A heavy workshop table stands on screw feet, and this piece spreads each foot's load on the floor. Heights are from the floor.

- It joins permanently to an M24 steel stem, which ends in a tenon 19.9 mm in diameter and 19 mm long below a 24 mm shoulder.
- A lock nut, 12 mm high and 36 mm across flats, sits above it against the leg's end at 40 mm. Everything must stay below 28 mm.
- The same 36 mm spanner must turn the foot under load.
- Load is 8.4 kN. The concrete may slope 1 in 25 under the foot, yet the load must stay within 29 mm of the stem's axis, or the tenon yields.
- Nothing may stick out below the sole.
- Damp floors, grinding dust.
- 1200 a year.

A wide flat sole on a sloping floor would bear at its rim and bend the stem. So the pad is 100 mm across, but its sole is flat only out to 50 mm diameter and then rises 1.5 mm to the rim. That is 1 in 17, steeper than the floor, so the load stays 25 mm from the axis: 8.4 kN x 25 mm = 210 Nm.

It is turned from an S355 slug, which welds to the stem. The tenon sits in a 20 mm bore 19 mm deep. It is welded from below in a recess 34 mm wide and 3 mm deep, which keeps the bead off the floor. The flat ring left around the recess has 1056 mm², so a level floor sees 8 N/mm².

The 42 mm boss has two milled flats, 36 mm apart and 12 mm high, for the spanner. The pad is 22 mm high, 6 mm below the nut. Zinc plating protects pad and stem together.

CAD program (FreeCAD, mm):

```python
"""Foot pad."""

import FreeCAD as App
import Part
from FreeCAD import Vector

FOOT_D, FOOT_RIM, FOOT_CONE, FOOT_H, FOOT_BOSS, FOOT_FLATS = 100, 8, 10, 22, 42, 36
SOLE, CROWN = 50, 1.5  # on a sloping floor the crowned pad still bears near its stem
TENON = 20
TENON_LENGTH = 19
WELD_RECESS = 34

r, recess = FOOT_D / 2, FOOT_H - TENON_LENGTH
profile = [(WELD_RECESS / 2, 0), (SOLE / 2, 0), (r, CROWN), (r, FOOT_RIM - 2), (r - 2, FOOT_RIM),
           (FOOT_BOSS / 2, FOOT_CONE), (FOOT_BOSS / 2, FOOT_H), (TENON / 2, FOOT_H),
           (TENON / 2, recess), (WELD_RECESS / 2, recess)]
points = [Vector(x, 0, z) for x, z in profile]
face = Part.Face(Part.makePolygon(points + points[:1]))
pad = face.revolve(Vector(0, 0, 0), Vector(0, 0, 1), 360)

flats = [Part.makeBox(FOOT_BOSS, FOOT_BOSS, FOOT_H, Vector(-FOOT_BOSS / 2, y, FOOT_CONE))
         for y in (FOOT_FLATS / 2, -FOOT_FLATS / 2 - FOOT_BOSS)]  # spanner 36

result = pad.cut(flats).removeSplitter()
Part.show(result)
```
